This is the outer side of a pallet stacker's support leg, and it also holds up the body beside the mast. 600 a year, indoors.

Datum: y rearward from the front edge of the leg's inner side, z from the floor, x outward from the leg's centreline.

- Inner face at x = 45; the lowered fork passes at x = 69 and, overhead, at z = 84. Floor clearance at least 20 mm.
- Two straps, 90 × 10 mm, join it to the leg's inner side at z = 25 to 35 and 65 to 75, as far as y = 743.
- Load roller pivot: 20 mm pin at y = 840, z = 50, which must neither turn nor slide. The rollers reach y = 933.
- Castor arm pivot: 20 mm pin at y = 90, z = 95.
- Deck underside at z = 340; rear bulkhead's front face at y = 121.
- A socket must reach two M16 bolts inboard, at y = 53 and 89, z = 295.
- Leg load: 7.2 kN upward at the roller pivot, shared with the inner side.

One plate does both jobs, so no joint lies at the corner where the leg meets the body. It is cut by laser from 20 mm S355, and the two pin bores are reamed in line after welding.

The leg part runs from z = 25 to 75. That leaves 9 mm under the fork, and the 20 mm thickness leaves 4 mm beside it. Alone, the plate would see half the load: 3.6 kN × 719 mm / 8.3 cm³ = 311 MPa, too near yield. With its partner and the two straps it forms a box of 46 cm³, and 7.2 kN × 719 mm gives 112 MPa.

Ahead of the bulkhead the plate rises to the deck at z = 340. A slot 72 × 36 mm lets a socket through to both mast bolts. A threaded M8 hole runs down from the leg's top edge to the roller pin, for a set screw that holds it. The leg's end is bevelled above and below.

CAD program (CadQuery, mm):

```python
"""Upright. Here y = 0 lies at the brief's y = 165, and x = 0, the middle of the plate's thickness, at its x = 55; z is the same."""

import cadquery as cq

GROUND = 25
DECK_Z = 340
PLATE_T = 20
BULKHEAD_Y = -44
CHEEK_Y = -165
LEG_TOP = 75
LEG_END = 805
ROCKER_Y = 675
ROCKER_Z = 50
PIN_D = 20
ARM_PIVOT = (-75, 95)
PAD_AT = ((-94, 295), (-92, 850))
MAST_BOLTS = 36


def leg_side(top):
    """One side of a leg with its upright."""
    return cq.Workplane("YZ").polyline([
        (CHEEK_Y, GROUND),
        (LEG_END - 25, GROUND),
        (LEG_END, GROUND + 10),
        (LEG_END, LEG_TOP - 10),
        (LEG_END - 25, LEG_TOP),
        (BULKHEAD_Y, LEG_TOP),
        (BULKHEAD_Y, top),
        (CHEEK_Y, top),
    ]).close()


def bolt_window(y, z):
    """Lets a socket reach the lower mast bolts."""
    return cq.Workplane("YZ").center(y, z).slot2D(MAST_BOLTS + 36, 36).extrude(PLATE_T, both=True)


upright = (
    leg_side(DECK_Z)
    .pushPoints([(ROCKER_Y, ROCKER_Z), ARM_PIVOT])
    .circle(PIN_D / 2)
    .extrude(PLATE_T / 2, both=True)
    .cut(bolt_window(*PAD_AT[0]))
)
upright = upright.cut(
    cq.Workplane("XY", origin=(0, ROCKER_Y, LEG_TOP)).circle(8 / 2).extrude(ROCKER_Z - LEG_TOP)
)

result = upright
```
